Box-tube legs hang under the rails of a towed field platform and carry its drawbar and rear wheels. This part strengthens the corner where such a leg meets its rail. The rail is 80 mm wide and 100 mm high with 6 mm corner radii. The leg is as deep as the rail is wide, so their faces are flush, and its side walls end under the rail's thin bottom wall. The worst leg is 60 x 80 x 4 mm tube and sees 13.8 kN fore and aft, 295 mm below the rail. A bearing's foot begins 203 mm below the rail. Up to four of these parts serve one leg, and 14 are needed a year.

The leg's side walls push on the middle of a thin wall, which would dish. A slim plate on edge, just inside the line of each side wall, carries that force up the rail's face.

The load is 13.8 kN x 295 mm = 4.1 kN m, about 180 MPa in the bare leg. Four gussets of 5 mm plate, 27 mm deep at the joint, bring the corner to about 110 MPa. They are S355, cut by laser and welded along their straight back edge.

The plate reaches 94 mm up the rail, where its top corner radius begins. It runs 165 mm down the leg and stops 38 mm short of the bearing's foot. There the moment has fallen to 1.8 kN m. Both ends taper to 6 mm, so the stiffness fades out, and the peak is rounded with a 60 mm radius. The blank is flat, so it suits either hand.

The part in CadQuery (millimetres):

```python
"""Hanger gusset, drawn lying flat: y points up from the rail's underside, and x out from the flush faces of rail and leg."""

import cadquery as cq

RAIL = (80, 100, 3, 6)
GUSSET_DEPTH = 28
GUSSET_DROP = 165
GUSSET_T = 5

# Four to a hanger, just inside the line of its side walls, run up the rail's front and back and keep its section square.
# With 14 kN on one bearing the rail stays under 170 MPa and the hanger under 230
# Three more do the same at each axle leg, where a tank bearer takes the fourth one's place
top = RAIL[1] - RAIL[3]
result = (
    cq.Workplane("XY")
    .polyline([(0, -GUSSET_DROP), (6, -GUSSET_DROP), (GUSSET_DEPTH, -5), (6, top), (0, top)])
    .close()
    .extrude(GUSSET_T)
    .edges(">X")
    .fillet(60)
)
```
